Each pod of our toy quadcopter has a small motor that runs hot, about 2 W at full throttle, and this cap covers it. Heights are from the floor.

The motor is 8.5 mm across and its top is at z = 112.2. It must not creep upward out of its push fit. Two 0.8 mm leads come off the top and go down beside it. The rotor's axis is 12.2 mm away. On that axis a fixed tube, 6.8 mm across, ends at z = 108, and a turning sleeve of 4.4 mm goes on up from it. The pod's roof lies between z = 109.25 and 110. It has a keyhole: 13.4 mm round over the motor, with a slot 7.4 mm wide whose round end is centred on the rotor's axis. The cap is set on from above before the roof closes over it. Blades sweep over it at z = 118. It's a visible part, from a mould without slides, and 400,000 are needed a year.

The roof can hold this part for nothing, so I give it a flange 1.25 mm thick and 1 mm wider than its outline, caught under the keyhole. No screw is needed. It is a PP moulding, mostly 0.8 mm thick, parted and gated at that hidden flange. A solid step on the neck would be 1.8 mm thick and leave a sink mark on show, so the step is hollowed from below up to z = 113.2, which leaves 0.8 mm over the hollow.

A central post reaches down to z = 112.2 and keeps the motor in its seat. Heat leaves by nine slots, 1.2 mm wide, round the shoulder. They run up through the top edge, so blades of the cavity can shut on the core and form them without slides. Inside, the cap is 11.2 mm across, which leaves about 1.3 mm beside the motor for the 0.8 mm leads, and two ribs centre it on the can. Under the neck, a collar with a 7 mm bore steadies the fixed tube. A 5 mm hole gives the turning sleeve 0.3 mm all round. The top ends just under z = 115, 3 mm below the blades.

The model, in build123d:

```python
"""Motor cap."""

import math
from build123d import *

WALL = 0.75
SKIN = 0.8
PLATE = 0.9
POD_TOP = 110
RIB = 0.85
CENTRES = 12.2
MOTOR_D = 8.5
MOTOR_LENGTH = 20
DECK_TOP = 92.2
TUBE_TOP = 108
TUBE_D = 6.8
SPACER_D = 4.4
CAP_D, CAP_TOP, CAP_SLOTS, CAP_FLANGE, NECK_WIDTH, NECK_TOP, STEP_X, STEP_TOP = 13, 114.6, 9, 1.0, 7, 113, -3.3, 114


def Post(d, root, tip, draft=0.5, mode=Mode.ADD):
    """A round boss, pin or cored hole from the height root to the height tip, where it is d across."""
    plane, length = Plane((0, 0, root), (1, 0, 0), (0, 0, tip - root)), abs(tip - root)
    wide = d / 2 + length * math.tan(math.radians(draft))
    return BasePartObject(Solid.make_cone(wide, d / 2, length, plane) if draft else Solid.make_cylinder(d / 2, length, plane), mode=mode)


def Pad(length, width, root, tip, r=0.0, draft=0.5, mode=Mode.ADD):
    """A rib, block or pocket from the height root to the height tip, where it measures length x width, with corners of radius r."""
    more = abs(tip - root) * math.tan(math.radians(draft))
    with BuildPart() as pad:
        with BuildSketch(Plane((0, 0, root), (1, 0, 0), (0, 0, tip - root))):
            RectangleRounded(length + 2 * more, width + 2 * more, r + more) if r else Rectangle(length + 2 * more, width + 2 * more)
        extrude(amount=abs(tip - root), taper=draft)
    return BasePartObject(pad.part, mode=mode)


def keyhole(more):
    """The motor cap's outline, grown by more."""
    with BuildSketch() as sketch:
        with Locations((-CENTRES, 0)):
            Circle(CAP_D / 2 + more)
        SlotCenterPoint((-CENTRES / 2, 0), (0, 0), NECK_WIDTH + 2 * more)
    return sketch.sketch


def cap_slots():
    """The cooling slots round the cap's shoulder."""
    with BuildPart() as slots:
        with Locations((-CENTRES, 0)), PolarLocations(CAP_D / 2 - 0.4, CAP_SLOTS, 48, 264, endpoint=True):
            Pad(2, 1.2, CAP_TOP + 1, POD_TOP + 1, draft=1)
    return slots.part


with BuildPart() as cap:
    with BuildSketch(Plane.XY.offset(TUBE_TOP)):  # the flange, caught under the pod's roof
        add(keyhole(CAP_FLANGE))
    extrude(amount=POD_TOP - WALL - TUBE_TOP)
    Post(TUBE_D + 2.3, TUBE_TOP, TUBE_TOP - 1.5, 0)  # a collar that steadies the fixed tube
    Post(TUBE_D + 0.2, TUBE_TOP - 1.5, TUBE_TOP, 3, mode=Mode.SUBTRACT)
    with BuildPart():
        with Locations((-CENTRES, 0)):
            Post(CAP_D - 0.2, TUBE_TOP, CAP_TOP, 1)
        fillet(edges().sort_by(Axis.Z)[-1], 1.2)
    with BuildPart():
        with Locations((-CENTRES / 2 + 1.75, 0)):
            Pad(CENTRES + NECK_WIDTH / 2 - 0.2, NECK_WIDTH - 0.2, TUBE_TOP, NECK_TOP, NECK_WIDTH / 2 - 0.2, 1)
        fillet(edges().group_by(Axis.Z)[-1], 0.6)
    with BuildPart():  # the step on the neck
        with Locations((STEP_X - 2.5, 0)):
            Pad(5, NECK_WIDTH - 1.8, NECK_TOP - 0.5, STEP_TOP, 0.6, 3)
        fillet(edges().group_by(Axis.Z)[-1], 0.3)
    with Locations((-CENTRES, 0)):
        Post(CAP_D - 0.2 - 2 * SKIN, TUBE_TOP, CAP_TOP - PLATE, 1, mode=Mode.SUBTRACT)
        Post(2.4, CAP_TOP - 0.5, DECK_TOP + MOTOR_LENGTH, 5)  # holds the motor down
        Post(6, CAP_TOP - 0.5, CAP_TOP + 0.25, 10)
        Post(2.6, CAP_TOP + 1, CAP_TOP - 0.05, 10, mode=Mode.SUBTRACT)
        for angle in (97.5, -97.5):  # two ribs between the slots centre the cap on the motor
            with PolarLocations(MOTOR_D / 2 + 0.85, 1, angle):
                Pad(1.4, RIB, CAP_TOP - 0.7, TUBE_TOP + 0.5)
    with Locations((-CENTRES / 2 + 1.25, 0)):
        Pad(CENTRES + 2.3, NECK_WIDTH - 0.2 - 2 * SKIN, TUBE_TOP - 2, NECK_TOP - SKIN, NECK_WIDTH / 2 - 1.1, 1, mode=Mode.SUBTRACT)
    with Locations((STEP_X - 2.5, 0)):  # the hollow under the step, against a sink mark
        Pad(5 - 2 * SKIN, NECK_WIDTH - 1.8 - 2 * SKIN, TUBE_TOP, STEP_TOP - SKIN, 0.3, 1, mode=Mode.SUBTRACT)
    Post(SPACER_D + 0.6, TUBE_TOP, NECK_TOP, 0, mode=Mode.SUBTRACT)
    add(cap_slots(), mode=Mode.SUBTRACT)

result = cap.part
```
